Needed: the first intermediate gear of a toy's reduction train, 300,000 a year. It takes the motor's pinion and drives the next wheel, 3 to 1 in each mesh. Axial positions start at the lower of the two housing bosses that locate it.

- Axle: fixed steel pin, 2 mm. Upper boss at 6.2 mm.
- Driving pinion: acetal, 10 teeth, module 0.5, 20°, shift +0.3, from 3.5 to 7.5 mm, 10 mm away.
- Driven wheel: acetal, 30 teeth, shift −0.3, 15.7 mm over its tips, from 0.8 to 3.4 mm, 10 mm away on the opposite side. It can float 0.3 mm axially.
- Runs at 2,670 rpm with 2.7 mN m, both ways; about three times that torque at stall.
- Greased for life.

Both neighbours are acetal, so this gear is nylon: unlike plastics wear less on each other. One moulding holds both rows of teeth, so no joint has to carry torque between them.

The wheel has 30 teeth with a shift of −0.3 and is 2 mm wide. The pinion has 10 teeth with +0.3 and is 3.6 mm wide, which overlaps the 2.6 mm driven wheel by 0.5 mm at each side. Both meshes keep their full face when the gear moves through its 0.3 mm of float at either end.

At stall the pinion's teeth carry about 8 / 2.5 = 3.2 N, or 9 MPa with a form factor of 0.27.

The bore is 2.12 mm, a free fit on the pin along the full 5.6 mm length. This wheel clears the driven one by 0.5 mm. If both float towards each other the faces can rub lightly, which grease has to cover.

The model, in CadQuery:

```python
"""First gear. The lower boss, from which the brief counts, is at z = 1.5 here; z rises toward the upper boss."""

from math import acos, cos, pi, radians, sin, tan, tau
import cadquery as cq

MODULE, PINION_TEETH, WHEEL_TEETH, SHIFT = 0.5, 10, 30, 0.3
PINION_BACKLASH, WHEEL_BACKLASH = 0.02, 0.1  # taken off the teeth's thickness, so that they do not bind when the bearings' play lets the centres close up
AXLE_BORE = 2.12
LEAD = 0.3
WHEEL1 = (5.4, 7.4)
PINION1 = (1.8, 5.4)


def polar(radius, angle):
    return (radius * cos(angle), radius * sin(angle))


def gear(span, teeth, shift, backlash, first):
    """Involute teeth of 20 degrees; the first stands so many pitches from x."""
    pitch_r, involute = MODULE * teeth / 2, lambda a: tan(a) - a
    base_r, root_r, tip_r = pitch_r * cos(radians(20)), pitch_r + MODULE * (shift - 1.25), pitch_r + MODULE * (shift + 1)
    thick = MODULE * (pi / 2 + 2 * shift * tan(radians(20))) - backlash

    def flank(k, r, side):
        half = thick / 2 / pitch_r + involute(radians(20)) - involute(acos(base_r / max(r, base_r)))
        return polar(r, tau * (k + first) / teeth + side * half)

    middle_r = (base_r + tip_r) / 2
    outline = cq.Workplane("XY", origin=(0, 0, span[0])).moveTo(*flank(0, root_r, -1))
    for k in range(teeth):
        outline = (
            outline.lineTo(*flank(k, base_r, -1))
            .threePointArc(flank(k, middle_r, -1), flank(k, tip_r, -1))
            .lineTo(*flank(k, tip_r, 1))
            .threePointArc(flank(k, middle_r, 1), flank(k, base_r, 1))
            .lineTo(*flank(k, root_r, 1))
        )
        if k < teeth - 1:
            outline = outline.lineTo(*flank(k + 1, root_r, -1))
    return outline.close().extrude(span[1] - span[0])


wheel = gear(WHEEL1, WHEEL_TEETH, -SHIFT, WHEEL_BACKLASH, 0.5)
pinion = gear(PINION1, PINION_TEETH, SHIFT, PINION_BACKLASH, 0)

result = (
    wheel.union(pinion)
    .faces(">Z")
    .workplane(origin=(0, 0, 0))
    .cskHole(AXLE_BORE, AXLE_BORE + 2 * LEAD, 90)
)
```
